- The steering arm of a radio-controlled car's servo, packed loose and fitted by the owner with one screwdriver.
- Datum: the end of the servo's shaft, on its axis; z points away from the case.
- Shaft: 25-tooth spline, 5.9 mm outside, 5.3 mm at the roots, 3.9 mm long, with an M3 thread 6.8 mm deep.
- Screw supplied: M3 x 6, head 5.2 mm across and 2.4 mm high.
- Case: its top round the shaft is at z = -4.3.
- Steering link: ball stud in a 3 mm hole, 18.8 mm from the axis.
- Room above: everything, screw included, below z = 6.4.
- Up to 0.99 N m at stall, which is 53 N at the stud, in both directions.
- Splashed and muddy. 50,000 a year.

The spline decides whether a plastic arm will do. 0.99 N m at 2.8 mm radius is 354 N. Shared by 25 teeth, 0.3 mm high and about 3 mm engaged, that is some 16 MPa. PA6-GF30 carries it, and moulding forms the fine socket directly.

The socket is 3.8 mm deep, so the hub clears the case by 0.5 mm. It is 0.02 mm tight: the owner pushes the horn on by hand and the screw draws it home. The screw clamps a 1.6 mm web and still has 4.4 mm of thread in the shaft. Its head is mostly sunk in a 6.2 mm counterbore and ends at z = 4.

The hub is 12 mm across, which leaves 3 mm of wall round the spline. The arm is 3.8 mm thick and tapers to a 4.3 mm tip radius round the stud's hole. A rib and a conical gusset on the socket side stiffen it where it joins the hub.

The part in build123d (millimetres):

```python
"""Horn. Lies socket up; the arm points to -x.

The origin is on the axis, in the hub's outer face, and z points toward the case: z here is 3.5 less the brief's z.
"""

import math
from build123d import *

DRAFT = 1
FINE_DRAFT = 0.6  # on the hub, the arm and the stud's hole; the rib, the socket and the screw's hole are straight
LEAD_IN = 0.3  # at the socket's mouth
SPLINE_TEETH = 25
SPLINE_D = 5.9
SPLINE_ROOT = 5.3
HORN_HUB_D, HORN_HUB_H, HORN_ARM_T, HORN_REACH, HORN_TIP_R = 12, 7.3, 3.8, 18.8, 4.3
HORN_HOLE, HORN_HOLE_EDGE, HORN_PAD_D, HORN_PAD_H = 3, 0.15, 5.2, 0.1
HORN_RIB_W, HORN_RIB_END, HORN_RIB_R, HORN_GUSSET, HORN_EDGE_R = 1.8, 14.6, 0.45, 1.2, 0.3
HORN_SOCKET_H, HORN_WEB, HORN_COUNTERBORE, HORN_SCREW_HOLE = 3.8, 1.6, 6.2, 3.2
HORN_PRESS = 0.02  # on the spline's diameters: pushed on by hand, drawn home by the screw
EJECTOR_D, EJECTOR_DEPTH = 1.3, 0.05
CUT = Mode.SUBTRACT


def slope(degrees):
    return math.tan(math.radians(degrees))


def polar(radius, degrees):
    return radius * math.cos(math.radians(degrees)), radius * math.sin(math.radians(degrees))


def drawn(sketch, z0, z1, draft=0):
    """The sketch drawn out from z0 up or down to z1, narrowing by the draft."""
    if draft < 0:
        with BuildSketch() as wide:
            offset(sketch, abs(z1 - z0) * slope(-draft))
        return drawn(wide.sketch, z1, z0, -draft)
    with BuildPart() as body:
        with BuildSketch(Plane.XY.offset(z0)):
            add(sketch)
        extrude(amount=abs(z1 - z0), taper=draft)
        if z1 < z0:
            mirror(about=Plane.XY.offset(z0), mode=Mode.REPLACE)
    return body.part


def post(at, d, z0, z1, draft=FINE_DRAFT):
    """A round boss or core pin, d across at z0, narrowing toward z1."""
    with BuildPart() as body:
        with Locations(at):
            add(turned([(0, z0), (d / 2, z0), (d / 2 - abs(z1 - z0) * slope(draft), z1), (0, z1)]))
    return body.part


def turned(profile):
    """A round body from its half section of (radius, z) corners."""
    with BuildPart() as body:
        with BuildSketch(Plane.XZ):
            Polygon(*profile, align=None)
        revolve(axis=Axis.Z)
    return body.part


def spline_outline(press=0):
    pitch = 360 / SPLINE_TEETH
    tooth = [(SPLINE_ROOT, -0.4), (SPLINE_D, -0.1), (SPLINE_D, 0.1), (SPLINE_ROOT, 0.4)]  # diameter, share of a pitch
    with BuildSketch() as outline:
        Polygon(*[polar((d - press) / 2, (k + share) * pitch) for k in range(SPLINE_TEETH) for d, share in tooth], align=None)
    return outline.sketch


hub_r, tip, rib_z = HORN_HUB_D / 2, (-HORN_REACH, 0), HORN_HUB_H - HORN_EDGE_R
root_r = hub_r - 0.03  # the arm's flanks run out into the hub
lean = math.degrees(math.acos((root_r - HORN_TIP_R) / HORN_REACH))
at_hub = [Vector(polar(root_r, 180 + side * lean)) for side in (1, -1)]
at_tip = [Vector(polar(HORN_TIP_R, 180 + side * lean)) + tip for side in (1, -1)]
with BuildPart() as arm:
    with BuildSketch():
        with BuildLine():
            ThreePointArc(at_hub[0], (root_r, 0), at_hub[1])
            Line(at_hub[1], at_tip[1])
            ThreePointArc(at_tip[1], (-HORN_REACH - HORN_TIP_R, 0), at_tip[0])
            Line(at_tip[0], at_hub[0])
        make_face()
    extrude(amount=rib_z, taper=FINE_DRAFT)
    fillet(arm.faces().sort_by(Axis.Z)[0].edges(), HORN_EDGE_R)
    # Cut down to its thickness, leaving a conical gusset round the hub
    gusset_r, far = hub_r + HORN_GUSSET, 2 * HORN_REACH
    add(turned([(gusset_r - HORN_HUB_H + HORN_ARM_T, HORN_HUB_H), (gusset_r, HORN_ARM_T), (far, HORN_ARM_T), (far, HORN_HUB_H)]), mode=CUT)
    fillet([e for e in arm.edges() if abs(e.center().Z - HORN_ARM_T) < 1e-4 and e.bounding_box().min.X < -HORN_RIB_END], HORN_EDGE_R)
with BuildPart() as rib:
    with BuildSketch(Plane.XZ):
        Polygon((-HORN_RIB_END, HORN_ARM_T), (-HORN_RIB_END, HORN_ARM_T - 1), (0.6 - hub_r, HORN_ARM_T - 1), (0.6 - hub_r, rib_z), align=None)
    extrude(amount=HORN_RIB_W / 2, both=True)
    fillet(rib.edges().sort_by(SortBy.LENGTH)[-2:], HORN_RIB_R)
with BuildPart() as horn:
    add(post((0, 0), HORN_HUB_D, 0, HORN_HUB_H))
    fillet(horn.edges().filter_by(GeomType.CIRCLE), HORN_EDGE_R)
    add(arm.part)
    add(rib.part)
    add(post(tip, HORN_PAD_D, HORN_ARM_T, HORN_ARM_T + HORN_PAD_H, 45))
    add(post(tip, HORN_HOLE + 0.08, HORN_ARM_T + HORN_PAD_H, 0), mode=CUT)
    add(post(tip, HORN_HOLE + 2 * HORN_HOLE_EDGE, HORN_ARM_T + HORN_PAD_H, HORN_ARM_T - HORN_HOLE_EDGE, 45), mode=CUT)
    # 25T socket with its lead-in, web and room for the screw's head
    floor = HORN_HUB_H - HORN_SOCKET_H
    add(drawn(spline_outline(HORN_PRESS), floor, HORN_HUB_H), mode=CUT)
    add(post((0, 0), SPLINE_D + 0.1, HORN_HUB_H, HORN_HUB_H - 2 * LEAD_IN, 45), mode=CUT)
    add(post((0, 0), HORN_COUNTERBORE, 0, floor - HORN_WEB, DRAFT), mode=CUT)
    add(post((0, 0), HORN_SCREW_HOLE, 0, floor, 0), mode=CUT)
    for angle in (60, 180, 300):
        add(post(polar(4.4, angle), EJECTOR_D, HORN_HUB_H, HORN_HUB_H - EJECTOR_DEPTH, 0), mode=CUT)
    for at in ((-HORN_REACH - 3.4, 0), (-HORN_RIB_END + 0.6, 2.4), (-HORN_RIB_END + 0.6, -2.4)):
        add(post(at, EJECTOR_D, HORN_ARM_T, HORN_ARM_T - EJECTOR_DEPTH, 0), mode=CUT)

result = horn.part
```
